- Pivot of a rocker that carries two track rollers under a dumper. It turns with the rocker, 5 degrees each way.
- Datum: the axle's middle.
- Runs in two greased bronze bushes, 30 mm bore and 25 mm long, their outer ends 63 mm from the middle.
- Carries a 6 mm steel cheek at each end. The cheeks' holes are 20.2 mm, and their inner faces 63.5 mm from the middle.
- The cheeks must come off from outside, and their fixings mustn't carry the load.
- Load: one side of the loaded machine, 9.9 kN, doubled for a drop off a kerb.
- Mud and water. 300 a year.

Doubled, the load puts 9.9 kN on each end. The cheek presses about 16 mm outside the bush's centre, which bends the journal with 155 N m. At 29.9 mm diameter that is 59 MPa, easy for C45. The bush sees 13 MPa.

The ends step down to 20 mm spigots, so the cheeks bear on the axle and not on a bolt. Each spigot is 5.5 mm long in a 6 mm cheek. A washer therefore clamps the cheek against the shoulder before it touches the axle. An M12 thread in each end takes the bolt, and the hollow spigot still sees only about 49 MPa in shear.

The axle is turned from bright bar, then the journal is ground for the bushes, with 0.05 to 0.1 mm of running clearance. It is the same from both ends.

The model, in CadQuery:

```python
"""Rocker axle."""

import cadquery as cq

BOLT, PITCH = 12, 1.75
BEAM_T = 8
BEAM_HALF = 72
BEAM_INSIDE = BEAM_HALF - BEAM_T
FIT_ROOM = 0.5  # a side: the rollers' own axles share this length, and some of them go between the track beam's welded walls
AXLE_THREAD = 25
SPIGOT_D, SPIGOT_L = 20, 5.5  # the axles' ends, which bear in the side plates
ROLLER_HALF = BEAM_INSIDE - FIT_ROOM
ROCKER_BUSH = (30, 36, 25)
RUNNING = 0.1


def tapped(end, size, depth):
    """A blind thread and its drill hole, downward from the height end."""
    core = (size - PITCH) / 2
    return (
        cq.Workplane("XZ", origin=(0, 0, end))
        .polyline([(0, 0), (size / 2, 0), (size / 2, -depth), (core, -depth), (core, -depth - 6), (0, -depth - 6 - 0.6 * core)])
        .close()
        .revolve(360, (0, 0), (0, 1))
    )


r = (ROCKER_BUSH[0] - RUNNING) / 2
end = ROLLER_HALF + SPIGOT_L

body = cq.Workplane("XY").cylinder(2 * ROLLER_HALF, r).edges("%CIRCLE").chamfer(0.5)
spigots = cq.Workplane("XY").cylinder(2 * end, SPIGOT_D / 2).edges("%CIRCLE").chamfer(0.8)
thread = tapped(end, BOLT, AXLE_THREAD)

result = body.union(spigots).cut(thread).cut(thread.mirror("XY"))
```
